- Divides the motor from the greased gears in a joint actuator, and holds the first stage's fixed ring. Datum: front end of the motor tube, forward positive.
- Motor tube: 43 mm bore, 46 mm outside, with a groove at 300° for a 2 mm pin. The rotor's face spins at −6 mm; its 8 mm nose passes through to the gears.
- Gear case: rear face at +2.5 mm, bore 43 mm and 5.7 mm deep. It has M2 clearance holes at 0, 90, 180 and 270°, at +6 mm, and a groove of 1.02 mm radius centred at 21.2 mm radius, 45°.
- Ring gear: 37.05 mm across, 5 mm long, rear face at +0.2 mm.
- A planet carrier, 25.4 mm across, turns down to −1.8 mm.
- Torque passed to the gear case: 2.1 N m at peak, 1.8 of it from the ring.
- 1,500 a year.

Everything here must share one axis, so I turn the plate in 6061 aluminium with a 42.96 mm spigot each way and a 46 mm rim between them.

The ring seat is 37 mm, which gives the ring a 0.05 mm press. Ahead of the seat the bore opens to 37.3 mm, so the ring drops in freely and is pressed only over its own length. Behind it a 28 mm pocket goes down to −2.2 mm, 0.4 mm clear of the carrier. The 3 mm web that remains has an 8.4 mm hole; the 0.2 mm gap round the rotor's nose holds the grease back.

The 2.1 N m goes into a 2 mm pin hole at 21.2 mm radius that breaks out through the spigot's surface. Its pin lies partly in the gear case as a round key, with 2.1 / 0.0212 = 99 N on it. Four radial M2 threads hold the case on, and a radial pin hole in the rear spigot clocks the tube.

The model, in CadQuery:

```python
"""Middle plate."""

import math
import cadquery as cq

BODY_D = 46
COVER_RIM = 1.5
SLEEVE_L = 40.5
PLATE_RIM = 2.5
HOUSING_L = 23.5
SMALL_THREAD = 2
FRONT_ROW, FRONT_ROW_UP = 4, 3.5  # radial screws above the middle plate's rim
LEAD = 0.3
SLIP = 0.04
SPIGOT_D = 43
SKIRT_L = 5.5
PLATE_SPIGOT_L = 5.2
PIN_D, PIN_L = 2, 6  # clocking pins, ISO 8734 m6, captive in their H7 holes
PIN_ROOM = 0.8
SKIRT_PIN_R, SKIRT_PIN_ANGLE, SKIRT_PIN_FLOOR = 21.2, 45, 0.8  # a round key between the middle plate and the gear housing
GROOVE_ANGLE = 300
SLEEVE_PIN_PROUD = 0.5
OUTPUT_BEARING = (30, 37, 4)  # 6706-2RS, C3; on journals js5, in seats H6
NEEDLE_BEARING = (4, 8, 8)  # HK0408: its cup is the raceway; 520 N at peak, of a static rating of 1370 N
CUP_SUNK = 0.2
THRUST_WASHER = (4, 10, 0.3)
CAP_SEAT = 1
SHOULDER_RELIEF = 0.3
RING_D = OUTPUT_BEARING[1]
RING_MOUTH = 0.3
SECOND_FACE = NEEDLE_BEARING[2] + 2 * CUP_SUNK
END_PLAY = 0.1
SECOND_GAP = SECOND_FACE + 2 * (THRUST_WASHER[2] + END_PLAY)
FIRST_RING_L = 5
CARRIER_T = 4.8
REAR_PLATE_T = 4
FIRST_CARRIER_T = 3
CARRIER_CLEAR = 0.5
GEAR_FLOOR_D, PLATE_WEB, GREASE_GAP = 28, 3, 0.2
HUB_NOSE_D = 8
Z_SLEEVE = COVER_RIM
Z_PLATE = Z_SLEEVE + SLEEVE_L
Z_HOUSING = Z_PLATE + PLATE_RIM
Z_CAP = Z_HOUSING + HOUSING_L
Z_FLANGE = Z_CAP + CAP_SEAT
Z_CARRIER = Z_FLANGE - CARRIER_T
Z_POSTS = Z_CARRIER - SECOND_GAP
Z_REAR_PLATE = Z_POSTS - REAR_PLATE_T
Z_FIRST_CARRIER = Z_REAR_PLATE - CARRIER_CLEAR - FIRST_CARRIER_T
Z_FIRST_RING = Z_FIRST_CARRIER - SHOULDER_RELIEF - FIRST_RING_L


def spaced(count):
    return [k * 360 / count for k in range(count)]


def polar(radius, angle):
    return radius * math.cos(math.radians(angle)), radius * math.sin(math.radians(angle))


FRONT_ROW_ANGLES = spaced(FRONT_ROW)
SKIRT_PIN_AT = polar(SKIRT_PIN_R, SKIRT_PIN_ANGLE)
PLATE_TOP, PLATE_SEAT, GEAR_FLOOR, PLATE_BORE = PLATE_RIM + SKIRT_L, Z_FIRST_RING - Z_PLATE, PLATE_WEB - PLATE_SPIGOT_L, HUB_NOSE_D + 2 * GREASE_GAP
PLATE_OUTLINE = [(PLATE_BORE, -PLATE_SPIGOT_L, LEAD), (SPIGOT_D - SLIP, -PLATE_SPIGOT_L, LEAD), (SPIGOT_D - SLIP, 0), (BODY_D, 0), (BODY_D, PLATE_RIM), (SPIGOT_D - SLIP, PLATE_RIM),
                 (SPIGOT_D - SLIP, PLATE_TOP, LEAD), (RING_D + RING_MOUTH, PLATE_TOP, LEAD), (RING_D + RING_MOUTH, PLATE_SEAT + FIRST_RING_L + LEAD),
                 (RING_D, PLATE_SEAT + FIRST_RING_L), (RING_D, PLATE_SEAT), (GEAR_FLOOR_D, PLATE_SEAT), (GEAR_FLOOR_D, GEAR_FLOOR), (PLATE_BORE, GEAR_FLOOR)]


def chamfered(outline):
    """The outline as (radius, height) points, with its chamfers cut."""
    corners, points = [cq.Vector(c[0] / 2, c[1]) for c in outline], []
    for k, corner in enumerate(corners):
        if len(outline[k]) > 2:
            points += [corner + (corners[(k + step) % len(corners)] - corner).normalized() * outline[k][2] for step in (-1, 1)]
        else:
            points.append(corner)
    return [(p.x, p.y) for p in points]


def radial(radius, angle, z):
    """A workplane beside the axis whose z points outward."""
    x, y = polar(radius, angle)
    return cq.Workplane(cq.Plane(origin=(x, y, z), xDir=(0, 0, 1), normal=(x, y, 0)))


plate = cq.Workplane("XZ").polyline(chamfered(PLATE_OUTLINE)).close().revolve(360, (0, 0), (0, 1))
for angle in FRONT_ROW_ANGLES:
    plate = plate.cut(radial(SPIGOT_D / 2, angle, PLATE_RIM + FRONT_ROW_UP).circle(SMALL_THREAD / 2).extrude(-4))

# for the pin that clocks the sleeve
plate = plate.cut(
    radial(SPIGOT_D / 2, GROOVE_ANGLE, -PLATE_SPIGOT_L / 2)
    .circle(PIN_D / 2)
    .extrude(-(PIN_L - SLEEVE_PIN_PROUD + PIN_ROOM))
)

# for the pin that clocks the gear housing
plate = plate.cut(
    cq.Workplane("XY", origin=(*SKIRT_PIN_AT, PLATE_TOP))
    .circle(PIN_D / 2)
    .extrude(-(PLATE_TOP - SKIRT_PIN_FLOOR))
)

result = plate
```
